The column turns on a robot's foot and carries the whole arm. Datum: first axis (A1) at floor level; x ahead, y left, z up, in mm.

- Below: A1 reducer ring, face z = 350, pilot 400, 18 M16 on a 460 circle. A crash sends about 55 kNm through it.
- A1 motor: upright, shaft down, 150 from the axis at 150° from x, flange z = 424.
- A2 axis: x = 350, z = 675, along y. Reducer face y = -30 (spigot 340, 24 M12 on 372); motor flange y = 104. Peak 16.7 kNm.
- Both motors: spigot 180, four M12 on 215.
- Balancing cylinder: 50 pin at x = -450, z = 609, face y = -190; pull 38 kN.
- Two A2 end buffers, facing down: x = 110 and 590, y = -63, z = 688; 205 kN each.
- Cables rise along A1. Both gear rooms hold oil.
- Round A1: the bearing of the reducer's centre gear, 140 outside, from z = 365 to 381; above it a lip seal, 120 outside, 12 wide.
- Screwed on: a cable shelf under the tail, face z = 492, four M8 at x = -450 ± 15, y = 40 ± 35; a cable clamp, two M6 50 apart, at x = 19, y = -37, z = 670; the A2 zeroing gauge, M8 × 1, at x = 576, y = -80, z = 753.
- 2,000 a year.

Two motor seats, two oil rooms and an outrigger for the cylinder have to hold their places to each other, so I make them one cored sand casting in ductile iron. Walls are 13 mm with 2° of draft; faces get 4 mm of stock and are milled.

The left flank is open above the A1 motor, so motor and cables can be reached. The A2 motor lies in a round recess on the same side, in line with its reducer on the right. Inside that reducer's oil room, bosses 8 mm high keep the motor's four screw holes blind, so they can't leak.

At the A1 ring, 18 M16 at 102 kN grip with 18 × 102 × 0.15 × 0.23 = 63 kNm, above the 55 of a crash.

The rear buffer sits under a block 50 mm thick. A rib as thick runs from it to the barrel round the A2 drive and carries the 205 kN there.

The part in CadQuery (millimetres):

```python
"""Column."""

import cadquery as cq
import math


def at(x=0, y=0, z=0):
    return cq.Location((x, y, z))


def turn(axis, angle):
    return cq.Location((0, 0, 0), axis, angle)


X, Y, Z = (1, 0, 0), (0, 1, 0), (0, 0, 1)
SHOULDER_X, SHOULDER_Z = 350, 675
SHOULDER = at(SHOULDER_X, 0, SHOULDER_Z)
UP, DOWN = cq.Location(), turn(X, 180)
AHEAD, BACK = turn(Y, 90), turn(Y, -90)
LEFT, RIGHT = turn(X, -90), turn(X, 90)
DRAFT = 2  # to both sides of each casting's parting line
COLUMN_ROWS = [  # x, bottom, top, left, right
    (-524, 594, 624, 70, 40, 2.6, 3), (-513, 564, 653, 112, 68, 3, 4), (-487, 539, 674, 136, 81, 3.4, 5), (-450, 515, 683, 150, 85, 3.6, 5),
    (-380, 465, 680, 170, 85, 3.6, 5), (-300, 416, 677, 194, 85, 3.6, 5), (-200, 366, 686, 222, 85, 3.6, 5), (-100, 358, 704, 244, 85, 3.4, 5),
    (0, 358, 730, 258, 76, 3.2, 5), (60, 358, 764, 263, 46, 3, 5), (130, 358, 816, 265, 26, 2.8, 5), (220, 366, 868, 260, 25, 2.7, 5),
    (340, 405, 892, 235, 25, 2.7, 5), (420, 452, 880, 206, 25, 2.7, 5), (480, 498, 848, 178, 25, 2.7, 5), (530, 552, 796, 140, 24, 2.7, 4.5),
    (558, 612, 738, 96, 21, 2.6, 3.5), (567, 655, 695, 50, 14, 2.4, 2.6)]
PITCH = {6: 1, 8: 1.25, 10: 1.5, 12: 1.75, 16: 2}
STOCK, LEAD_IN, DRILL_POINT = 4, 0.6, 118  # machining stock on castings; chamfer at bores; point of a twist drill
SLIP, PILOT_PLAY = 0.03, 0.12  # play of a shaft that slides in, and of a spigot in its bore
O_RING_RECESS = 2.3  # for a cord of 3
LONG_REACH = 37
GAUGE_GAP = 1.5


def ring(place, circle, count, first=0):
    """Places on a pitch circle: so many evenly spaced from `first`."""
    angles = [math.radians(first + 360 * k / count) for k in range(count)]
    return [place * at(circle / 2 * math.cos(a), circle / 2 * math.sin(a)) for a in angles]


def grid(place, length, width=0):
    return [place * at(x, y) for x in sorted({-length / 2, length / 2}) for y in sorted({-width / 2, width / 2})]


def corners(x0, x1, y0, y1, radius):
    return [(x0, y0, radius), (x1, y0, radius), (x1, y1, radius), (x0, y1, radius)]


def lifted(places, z):
    return [p * at(0, 0, z) for p in places]


def turned_over(places, z=0):
    return [p * at(0, 0, z) * DOWN for p in places]


MODULE = 2
MOTOR_CORNER, MOTOR_SPIGOT, MOTOR_CIRCLE = 238, 180, 215  # IEC 60072 flange FF215
A1_CIRCLE, A1_SCREWS = 460, 18
A2_CIRCLE, A2_SCREWS, A2_SPIGOT = 372, 24, 340
CENTRE_GEAR_TEETH = 136
CENTRE_BEARING_D = 140  # 61822
SHORT_GEAR_TEETH, SHORT_GEAR_Z1 = 14, 85
PINION_END = 49  # how far the pinion's end lies behind the reducer's flange face
CLAMP_HEIGHT = 42
CLAMP_PITCH = 50
COLUMN_Z = 350
A1_SPIGOT = 7
COLUMN_WALL = 13
A1_MOTOR_ANGLE, A1_MOTOR_Z = 150, 424
A1_MOTOR = turn(Z, A1_MOTOR_ANGLE) * at(MODULE * (SHORT_GEAR_TEETH + CENTRE_GEAR_TEETH) / 2, 0, A1_MOTOR_Z) * DOWN
A2_FACE = 30
A2_PLACE = SHOULDER * at(0, -A2_FACE) * RIGHT
A2_MOTOR = A2_PLACE * at(0, 0, -PINION_END - SHORT_GEAR_Z1)
MOTOR_BOSS = 38  # from the A2 motor's face to the top of the bosses that keep its holes out of the oil
PIVOT_X = -450
PIVOT_Z = 609
PIVOT_FACE = 190
PIVOT = at(PIVOT_X, -PIVOT_FACE, PIVOT_Z) * RIGHT
A2_STOP_RADIUS, A2_STOP_Y, A2_STOP_Z = 240, 63, 11
A2_STOP_HALF, A2_STOP_END, REAR_STOP_THICK = 31, 90, 50
STOP_RIB = [(-A2_STOP_HALF, -40), (-A2_STOP_HALF, -14), (66, 40), (66, -40)]  # leads a blow on the rear stop into the barrel
A2_STOPS = grid(SHOULDER * at(0, 0, A2_STOP_Z), 2 * A2_STOP_RADIUS)[::-1]  # front and rear
A2_BUFFERS = [place * turn(X, 180 - DRAFT) * at(0, A2_STOP_Y) for place in A2_STOPS]
SHELF = at(-445, 40, 492) * DOWN
SHELF_HOLES = grid(SHELF * at(-5, 0), 30, 70)
COLUMN_CLAMP = turn(Z, 27) * at(0, -CLAMP_HEIGHT, 670) * LEFT * turn(Z, -90)  # its screws face the opening in the flank
HUB_D, A2_ZERO = 400, turn(Y, -19)
A2_NOTCH = A2_ZERO * at(HUB_D / 2, -79) * turn(Z, -DRAFT) * AHEAD  # from the shoulder, in the rim of the link arm's hub
A2_GAUGE = A2_NOTCH * at(0, 0, GAUGE_GAP + LONG_REACH)  # in an ear on the column's nose
COLUMN_PLUGS, A2_DRAIN = [at(340, 40, 888), at(0, -170, 436)], A2_MOTOR * at(0, -129, -STOCK) * DOWN
FLANK_HOLES = grid(at(77, 263.5, 592) * LEFT, 28)  # for the user's hose holder


def section(x, y0, y1, below, above, n_below, n_above, draft=DRAFT):
    """A rounded outline across X, widest at y = 0, with draft to both sides. Fullness 2 is an ellipse, 6 nearly square."""
    middle, half, edges = (y0 + y1) / 2, (y1 - y0) / 2, []
    for high, power in ((above, n_above), (-below, n_below)):
        lean = min(math.tan(math.radians(draft)) * abs(high), 0.6 * half)
        turns = [k * math.pi / 400 for k in range(401)]
        rise = [abs(math.sin(t)) ** (2 / power) if 0 < k < 400 else 0 for k, t in enumerate(turns)]
        fine = [cq.Vector(x, -high * r, middle + (half - lean * r) * math.copysign(abs(math.cos(t)) ** (2 / power), math.cos(t)))
                for t, r in zip(turns, rise)]
        run = [0]
        for a, b in zip(fine, fine[1:]):
            run.append(run[-1] + (b - a).Length)
        points = [fine[0]]
        for k in range(1, 16):
            s = run[-1] * k / 16
            i = sum(r <= s for r in run) - 1
            points.append(fine[i] + (fine[i + 1] - fine[i]) * ((s - run[i]) / (run[i + 1] - run[i])))
        points.append(fine[-1])
        ways = [cq.Vector(0, -way * high, -lean).normalized() * (run[-1] / 16) for way in (1, -1)]
        edges.append(cq.Edge.makeSpline(points, tangents=ways, parameters=list(range(17)), scale=False))
    return cq.Wire.assembleEdges(edges)


def even(rows, count):
    """Rows at even steps, on curves that pass through the given ones and never overshoot them."""
    steps = [math.hypot(b[0] - a[0], max(abs(v - u) for u, v in zip(a[1:5], b[1:5]))) for a, b in zip(rows, rows[1:])]
    rates = [[(v - u) / h for u, v in zip(a, b)] for a, b, h in zip(rows, rows[1:], steps)]
    slopes = [rates[0], *([2 * p * q / (p + q) if p * q > 0 else 0 for p, q in zip(a, b)] for a, b in zip(rates, rates[1:])), rates[-1]]
    out = []
    for i in range(count):
        s, k = i * sum(steps) / (count - 1), 0
        while k < len(steps) - 1 and s > steps[k]:
            s, k = s - steps[k], k + 1
        t, h = s / steps[k], steps[k]
        out.append([(1 + 2 * t) * (1 - t) ** 2 * a + t * (1 - t) ** 2 * h * p + t * t * (3 - 2 * t) * b + t * t * (t - 1) * h * q
                    for a, b, p, q in zip(rows[k], rows[k + 1], slopes[k], slopes[k + 1])])
    return out


def lofted(rows, count=36):
    """A smooth body through rows, along x."""
    rows = even(rows, count)
    near = [(rows[max(k - 1, 0)], rows[min(k + 1, count - 1)]) for k in range(count)]
    steep = [min(math.hypot(1, max(abs(b[1] - a[1]), abs(b[2] - a[2])) / (b[0] - a[0])), 4) for a, b in near]
    return cq.Workplane(obj=cq.Solid.makeLoft([section(*r, DRAFT * s) for r, s in zip(rows, steep)]))


def inset(rows, wall):
    """The rows of the room that a wall leaves."""
    return [(x, y0 + wall, y1 - wall, below - wall, above - wall, *n) for x, y0, y1, below, above, *n in rows]


def rod(place, d, z0, z1, d1=None):
    """A cylinder, or a cone to d1, along the z axis of a place."""
    foot, axis = cq.Vector(0, 0, z0), cq.Vector(0, 0, 1)
    if d1:
        solid = cq.Solid.makeCone(d / 2, d1 / 2, z1 - z0, foot, axis)
    else:
        solid = cq.Solid.makeCylinder(d / 2, z1 - z0, foot, axis)
    return cq.Workplane(obj=solid.moved(place))


def outline(points):
    """A face through corners (x, y), or (x, y, fillet radius)."""
    face = cq.Face.makeFromWires(cq.Wire.makePolygon([cq.Vector(p[0], p[1], 0) for p in points], close=True))
    for x, y, radius in (p for p in points if len(p) == 3):
        corner = min(face.Vertices(), key=lambda v: (v.Center() - cq.Vector(x, y, 0)).Length)
        face = face.fillet2D(radius, [corner])
    return face


def spun(points, place=UP):
    """A body of revolution about the z axis of a place, from corners (radius, z)."""
    solid = cq.Solid.revolve(outline(points).moved(RIGHT), 360, cq.Vector(0, 0, 0), cq.Vector(0, 0, 1))
    return cq.Workplane(obj=solid.moved(place))


def prism(points, place, z0, z1):
    """An outline in the x-y plane of a place, drawn out from z0 to z1."""
    solid = cq.Solid.extrudeLinear(outline(points).moved(at(0, 0, z0)), cq.Vector(0, 0, z1 - z0))
    return cq.Workplane(obj=solid.moved(place))


def pad(x0, x1, y0, y1, z0, z1, radius, place=UP):
    """A rounded block that is widest at z = 0, or at its end nearest to that, and has draft away from there."""
    levels = sorted({z0, z1, min(max(0, z0), z1)})
    leans = [(abs(z) - min(map(abs, levels))) * math.tan(math.radians(DRAFT)) for z in levels]
    wires = [outline(corners(x0 + s, x1 - s, y0 + s, y1 - s, radius)).outerWire().moved(at(0, 0, z)) for z, s in zip(levels, leans)]
    return cq.Workplane(obj=cq.Solid.makeLoft(wires, True).moved(place))


def seat(place, d, high, mouth=0):
    """A milled round face or bore: all within d is cut away from its floor up to `high`. A bore has a lead-in at `mouth`."""
    r = d / 2
    wall = [(r, mouth - LEAD_IN), (r + LEAD_IN + 0.2, mouth + 0.2), (r, mouth + 0.2)] if mouth else []
    return spun([(0, 0), (r, 0), *wall, (r, high), (0, high)], place)


def tapped(places, m, depth, pitch=None, drilled=None):
    """Threaded holes that end in the cone of their drill. Each place lies in a mouth, with z pointing out of it."""
    pitch = pitch or PITCH[m]
    r, drilled = round(m - pitch + 0.01, 1) / 2, drilled or depth + 3 * pitch
    point = r / math.tan(math.radians(DRILL_POINT / 2))
    profile = [(0, -drilled - point), (r, -drilled), (r, -depth), (m / 2, -depth), (m / 2, 0.5), (0, 0.5)]
    return [spun(profile, place) for place in places]


def port(place, m, depth, drilled=None):
    """A spot-faced fine thread for an oil plug (M12)."""
    return [rod(place, m + 8, 0, 8.5), *tapped([place], m, depth, 1.5, drilled)]


def less(body, *others):
    tools = cq.Workplane()
    for other in others:
        tools.add(other)
    return body.cut(tools)


def blended(body, boss, radius):
    """A body with a boss joined on, and a fillet round the foot of the boss."""
    skins = [part.val().Shells()[0] for part in (body, boss)]

    def at_foot(edge):
        spot = cq.Vertex.makeVertex(*edge.positionAt(0.4).toTuple())
        return all(skin.distance(spot) < 0.01 for skin in skins)

    return body.union(boss).solids().edges().filter(at_foot).fillet(radius)


NOTCH = [(96, 880), (96, 764, 60), (-115, 478, 24), (-372, 596, 40), (-372, 880)]


def column_body():
    hull = lofted(COLUMN_ROWS)
    pedestal = spun([(0, COLUMN_Z - STOCK), (245, COLUMN_Z - STOCK), (245, 405, 24), (150, 450, 200), (0, 462)])
    shoulder = rod(SHOULDER * RIGHT, 408, 0, A2_FACE + STOCK, 402)
    outrigger = rod(PIVOT, 134, -PIVOT_FACE + 10, STOCK, 116)
    front, rear = (place * RIGHT for place in A2_STOPS)
    front_stop = (
        pad(-70, 50, 0, 80, -30, 28, 4, front)
        .union(pad(-A2_STOP_HALF, 50, 0, 80, -22, A2_STOP_END, 4, front))
        .intersect(pad(-150, A2_STOP_HALF, -120, 58, -40, 100, 52, front))
    )
    nose = front_stop.union(pad(209, 241.3, -25, 15, 0, A2_STOP_END, 4, SHOULDER * A2_ZERO * RIGHT))
    rear_stop = pad(-A2_STOP_HALF, A2_STOP_HALF, 0, REAR_STOP_THICK, 0, A2_STOP_END, 4, rear)
    lobe = pad(104, 180, 770, 886, -44, 22, 30, RIGHT)
    shelf = pad(-480, -408, 492 - STOCK, 560, -112, 32, 8, RIGHT)
    top_pad, front_rib = pad(-474, -370, 660, 686, -50, 44, 6, RIGHT), pad(140, 335, 420, 466, 0, 33, 12, RIGHT)
    bosses = [spun([(0, 0), (d / 2, 0), (d / 2 - 3, 90, 5), (0, 90)], at(x, 0, z) * RIGHT) for x, z, d in ((-355, 474, 80), (-342, 441, 40))]
    return (
        blended(blended(hull, pedestal, 24), outrigger, 20)
        .union(shoulder)
        .union(nose)
        .union(rear_stop)
        .union(lobe)
        .union(shelf)
        .union(top_pad)
        .union(front_rib)
        .union(bosses[0].union(bosses[1]))
    )


def column_notch():
    """The opening in the left flank, over the A1 motor."""
    ways = ((-1, -1), (-1, 0.3), (-0.3, 1.2), (1, 0.7), (1, -1))
    wires = [outline([(x + dx * s, z + dz * s, *r) for (x, z, *r), (dx, dz) in zip(NOTCH, ways)]).outerWire().moved(at(0, y, 0) * RIGHT)
             for y, s in ((-62, 2), (0, 0), (280, 9))]
    return cq.Workplane(obj=cq.Solid.makeLoft(wires, True)).cut(prism([(-30, -70), (60, -24), (110, -12), (110, -70)], UP, 400, 900))


def column_rooms():
    barrel = spun([(0, -100), (183, -100), (183, 90), (169, 112), (174, 300), (0, 300)], SHOULDER * LEFT)
    pocket = less(lofted(inset(COLUMN_ROWS[4:14], COLUMN_WALL), 24), rod(UP, 494, 300, 398), barrel,
                  rod(SHOULDER * LEFT, 402, -100, 14),
                  cq.Workplane("XY").box(295, 400, 210, centered=False).translate((205, -100, 690)),
                  rod(A1_MOTOR, 250, -STOCK, 40))
    stop_rib = prism(STOP_RIB, A2_STOPS[1], 0, REAR_STOP_THICK)
    opening = less(pocket.union(column_notch()), prism(corners(-40, 40, -20, 20, 8), COLUMN_CLAMP, -40, 0), stop_rib)
    vault = spun([(86, 360), (195, 360), (195, 408, 12), (148, 428), (86, 436, 10)]).intersect(
        prism([(-220, -92), (-5, -88), (70, -50), (130, -32), (220, -32), (220, -220), (-220, -220)], UP, 350, 450))
    gear_room = rod(UP, 392, 330, 364).union(rod(UP, 106, 350, 410)).union(rod(A1_MOTOR, 60, -10, 70)).union(vault)
    bosses = [rod(place, 40, 28, MOTOR_BOSS, 28) for place in ring(A2_MOTOR, MOTOR_CIRCLE, 4, 45)]
    reducer_room = less(spun([(0, 20), (166, 20), (166, -104, 14), (30, -104), (30, -150), (0, -150)], A2_PLACE), *bosses)
    recess = spun([(0, STOCK), (150, STOCK, 14), (157, 190), (0, 190)], A2_MOTOR * DOWN)
    window = prism(corners(-50, 50, 120, 205, 20), SHOULDER * BACK, 130, 205)
    pivot_room = spun([(0, 20), (21, 20), (21, -70), (40, -76, 6), (44, -370), (0, -370)], PIVOT)
    tunnel = prism(corners(-76, 74, -52, 132, 22), at(-270, 0, 448) * BACK, 0, 126)
    tail = prism(corners(528, 590, -55, 100, 16), at(-360, 0, 0) * BACK, 0, 85)
    return [opening, gear_room, reducer_room, recess, window, pivot_room, tunnel, tail]


column_seats = [
    seat(at(0, 0, COLUMN_Z) * DOWN, 500, STOCK + 1),  # A1 flange
    seat(at(0, 0, COLUMN_Z + A1_SPIGOT + O_RING_RECESS) * DOWN, 400 + PILOT_PLAY, 10, A1_SPIGOT + O_RING_RECESS),  # A1 pilot
    seat(at(0, 0, 381) * DOWN, CENTRE_BEARING_D + SLIP, 19, 17),  # centre gear bearing seat
    seat(at(0, 0, 394) * DOWN, 120, 14, 13),  # sleeve seal seat
    prism(corners(-45, 45, -85, 85, 12), SHELF, 0, 18),  # shelf pad
    seat(A2_PLACE, 412, STOCK + 1),  # A2 reducer face
    seat(A2_PLACE * at(0, 0, -16), A2_SPIGOT + PILOT_PLAY, 17, 16),  # A2 reducer pilot
    seat(PIVOT, 140, STOCK + 1),  # pivot face
    seat(PIVOT * at(0, 0, -72), 50, 73, 72),  # pivot pin bore
]
for motor in (A1_MOTOR, A2_MOTOR):
    column_seats += [
        seat(motor * DOWN, MOTOR_CORNER + 2, STOCK + 1),  # motor face
        seat(motor * at(0, 0, 5) * DOWN, MOTOR_SPIGOT + PILOT_PLAY, 6, 5),  # motor pilot
        seat(motor * at(0, 0, 17) * DOWN, 72, 13, 12),  # pinion seal seat
    ]

column_holes = [
    *tapped(ring(at(0, 0, COLUMN_Z) * DOWN, A1_CIRCLE, A1_SCREWS, 10), 16, 32),
    *tapped(ring(A2_PLACE, A2_CIRCLE, A2_SCREWS, 7.5), 12, 24),
    *tapped(ring(A1_MOTOR * DOWN, MOTOR_CIRCLE, 4, 45), 12, 22),
    *tapped(ring(A2_MOTOR * DOWN, MOTOR_CIRCLE, 4, 45), 12, 22),
    *tapped(A2_BUFFERS[:1], 10, 16),
    *tapped(turned_over(A2_BUFFERS[1:], 3 - REAR_STOP_THICK), 10, REAR_STOP_THICK + 1),
    *tapped(SHELF_HOLES, 8, 18),
    *tapped(grid(COLUMN_CLAMP, CLAMP_PITCH), 6, 12),
    *tapped(lifted(FLANK_HOLES, 1), 8, 17),
    *tapped([SHOULDER * A2_GAUGE], 8, 10, 1, 29),
    *port(COLUMN_PLUGS[0], 12, 14, 52),
    *port(COLUMN_PLUGS[1], 12, 24, 28),
    *tapped([A2_DRAIN], 12, 14, 1.5, 36),
]

column = less(column_body(), *column_rooms())
column = less(column, *column_seats)
column = less(column, *column_holes)

result = column
```
